Bracket for a winch motor on a hanging platform; 60 a year. Datum: motor axis and motor face. "Back" runs along its body, "in" toward the platform's centre.

- Motor: 42.3 square, 38 long, warm, 22 mm pilot, M3 on a 31 mm square. The lower inner screw place holds an 8 mm pivot bush instead. Plug on top, 14 wide, 30.5 back.
- A ratchet turns 3 mm before the face.
- Plate: top 1.5 above the axis, notched for the motor and its box to 24.8 in and 38.3 back; M4 screws 56 in, 8 and 28 back. They continue into a servo cradle's feet, 10 wide, standing 8 above the axis.
- M3 standoff from below: 39.5 in, 18 back.
- Rail: underside 31.5 above the axis, with a 6.2 mm slot passing 16.7 out, 20.4 back, 30 degrees to the axis; it runs inward toward the motor's back.
- Brake solenoid: M2 holes 10 apart, centred 4 out, 34.5 below; mounting face 0.75 back.

The cord pulls 38 N outward, 17 mm before the face.

A box round the motor with an arm to the plate does all of this in one print. ASA is chosen because it keeps its stiffness on a warm motor better than PETG. It prints standing on the motor's face, so box and arm lie within the layers and the pull does not peel them apart.

The front wall is 2.5 mm, which leaves the ratchet 0.5 mm. The box is 49 mm square, with 3.2 mm walls and three vents in its floor. The arm is 6.5 mm thick and rises in a slope to the box's top, which stiffens it.

The cord pulls 35 mm ahead of the arm's screws: 38 × 35 = 1.3 N m, which is a couple of 67 N on two screws 20 mm apart. So a pad on the box carries a 5.9 mm tongue, which stands 2.5 mm deep in the rail's slot and shares that load.

A 3 mm hanger below holds the solenoid. It starts 3.25 mm above the print bed, so it is printed on support. The top is notched for the plug.

CAD program (CadQuery, mm):

```python
"""Motor mount. The motor's axis is y; the arm reaches in over the top plate.

x points outward, y back and z up; the motor's face is at y = 19.
"""

import cadquery as cq

LEAD = 0.5
M2_FREE = 2.4
M3_FREE = 3.4
M4_FREE = 4.5
M3_INSERT_D = 4
M3_INSERT_L = 5
PLATE_T = 3
LOWER_POST, MIDDLE_POST, UPPER_POST = 17, 40, 27
MIDDLE_Z = PLATE_T + LOWER_POST
TOP_Z = MIDDLE_Z + PLATE_T + MIDDLE_POST
DECK_Z = TOP_Z + PLATE_T
TOP_SIDE = 69.5
HEX_R = 109
RAIL = 20
CORNER_H = 26
RAIL_Z = DECK_Z + UPPER_POST + CORNER_H / 2
MOTOR_R, MOTOR_Z = TOP_SIDE, TOP_Z + PLATE_T / 2
MOTOR_W = 42.3
MOTOR_L = 38
MOTOR_HOLES = 31
PILOT_D = 22
MOUNT_W, MOUNT_V, MOUNT_WALL, MOUNT_ROUND, MOUNT_PLAY = 49, 16.5, 2.5, 2.5, 0.3
MOTOR_V = MOUNT_V + MOUNT_WALL
MOUNT_END = MOTOR_V + MOTOR_L
PLUG_NOTCH_W = 16.5
PLUG_NOTCH_V = 45.5
PAD, PAD_GAP = ((88, MOUNT_V + 0.5), (91.5, 19), (91.5, 45), (72, 45)), 0.5
TONGUE_W, TONGUE_H, TONGUE_ALONG = 5.9, 3, (41, 50)  # stands in the rail's lower slot and takes the cord's pull
VENT_W, VENT_L, VENT_V, VENT_PITCH = 7, 22, 40, 12
FOOT_U = 13.5
FOOT_W = 10
FOOT_VS = (27, 47)
ARM_T = 6.5
PIVOT = (-MOTOR_HOLES / 2, MOTOR_HOLES / 2)
PAWL_PLAY = 0.25
PAWL_V = 14.75
PAWL_TAIL = 19
BUSH_D = 8
SOLENOID_X = 4
SOLENOID_L = 20
SOLENOID_W = 10
SOLENOID_H = 11
SOLENOID_HOLES = 10
SOLENOID_Y, HANGER_V, HANGER_T = PIVOT[1] + PAWL_TAIL, PAWL_V + SOLENOID_W / 2, 3
STANDOFF_AT = (30, 37)
ALONG_V = cq.Plane(origin=(0, 0, 0), xDir=(1, 0, 0), normal=(0, 1, 0))  # local y points down

MOTOR_SCREWS = [(x * MOTOR_HOLES / 2, y * MOTOR_HOLES / 2) for x in (-1, 1) for y in (-1, 1)]
FACE_SCREWS = [p for p in MOTOR_SCREWS if p != PIVOT]
SOLENOID_SCREWS = [(side * SOLENOID_HOLES / 2, 0) for side in (-1, 1)]

half, deck, pad_top = MOUNT_W / 2, DECK_Z - MOTOR_Z, RAIL_Z - RAIL / 2 - PAD_GAP - MOTOR_Z
tip, knee = FOOT_U - FOOT_W / 2 - MOTOR_R, FOOT_U + FOOT_W / 2 - MOTOR_R

body = (
    cq.Workplane("XZ", origin=(0, MOUNT_V, 0))
    .polyline([(half, -half), (half, half), (-half, half), (knee, deck + ARM_T), (tip, deck + ARM_T), (tip, deck), (-half, deck), (-half, -half)])
    .close()
    .extrude(MOUNT_V - MOUNT_END)
    .edges("|Y").edges(">X").fillet(MOUNT_ROUND)
)

pad = (
    cq.Workplane("XY", origin=(0, 0, half))
    .polyline([(u - MOTOR_R, v) for u, v in PAD])
    .close()
    .extrude(pad_top - half)
)

tongue = (
    cq.Workplane("XY")
    .box(TONGUE_W, TONGUE_ALONG[1] - TONGUE_ALONG[0], TONGUE_H, centered=(True, True, False))
    .faces(">Z").edges().chamfer(LEAD)
    .translate((0, sum(TONGUE_ALONG) / 2, 0))
    .rotate((0, 0, 0), (0, 0, 1), 30)
    .translate((HEX_R - MOTOR_R, 0, pad_top))
)

# hanger for the brake's solenoid
hanger = (
    cq.Workplane(ALONG_V)
    .workplane(offset=HANGER_V)
    .center(SOLENOID_X, half)
    .box(SOLENOID_L, SOLENOID_Y + SOLENOID_H / 2 - half, HANGER_T, centered=(True, False, False))
)
hanger_holes = (
    cq.Workplane(ALONG_V)
    .workplane(offset=HANGER_V)
    .center(SOLENOID_X, SOLENOID_Y)
    .pushPoints(SOLENOID_SCREWS)
    .circle(M2_FREE / 2)
    .extrude(HANGER_T)
)

vents = (
    cq.Workplane("XY", origin=(0, VENT_V, -half))
    .rarray(VENT_PITCH, 1, 3, 1)
    .slot2D(VENT_L, VENT_W, 90)
    .extrude(half)
)

# the motor's pocket, with its lead-in
pocket_w = MOTOR_W + MOUNT_PLAY
pocket = cq.Workplane("XZ", origin=(0, MOUNT_END, 0)).rect(pocket_w, pocket_w).extrude(MOTOR_L)
lead_in = (
    cq.Workplane("XZ", origin=(0, MOUNT_END, 0))
    .rect(pocket_w + 2 * LEAD, pocket_w + 2 * LEAD)
    .workplane(offset=LEAD)
    .rect(pocket_w, pocket_w)
    .loft()
)
plug_notch = (
    cq.Workplane("XY", origin=(0, PLUG_NOTCH_V, 0))
    .box(PLUG_NOTCH_W, MOTOR_L, MOUNT_W, centered=(True, False, False))
)

face_holes = (
    cq.Workplane(ALONG_V)
    .circle((PILOT_D + MOUNT_PLAY) / 2)
    .extrude(MOTOR_V)
)
screw_holes = cq.Workplane(ALONG_V).pushPoints(FACE_SCREWS).circle(M3_FREE / 2).extrude(MOTOR_V)
pivot_hole = cq.Workplane(ALONG_V).pushPoints([PIVOT]).circle((BUSH_D + PAWL_PLAY) / 2).extrude(MOTOR_V)

foot_holes = (
    cq.Workplane("XY", origin=(0, 0, deck))
    .pushPoints([(FOOT_U - MOTOR_R, v) for v in FOOT_VS])
    .circle(M4_FREE / 2)
    .extrude(ARM_T)
)
insert_hole = (
    cq.Workplane("XY", origin=(STANDOFF_AT[0] - MOTOR_R, STANDOFF_AT[1], deck))
    .circle(M3_INSERT_D / 2)
    .extrude(M3_INSERT_L + 2)
)

result = (
    body.union(pad)
    .union(tongue)
    .union(hanger)
    .cut(hanger_holes)
    .cut(vents)
    .cut(pocket)
    .cut(lead_in)
    .cut(plug_notch)
    .cut(face_holes)
    .cut(screw_holes)
    .cut(pivot_hole)
    .cut(foot_holes)
    .cut(insert_hole)
)
```
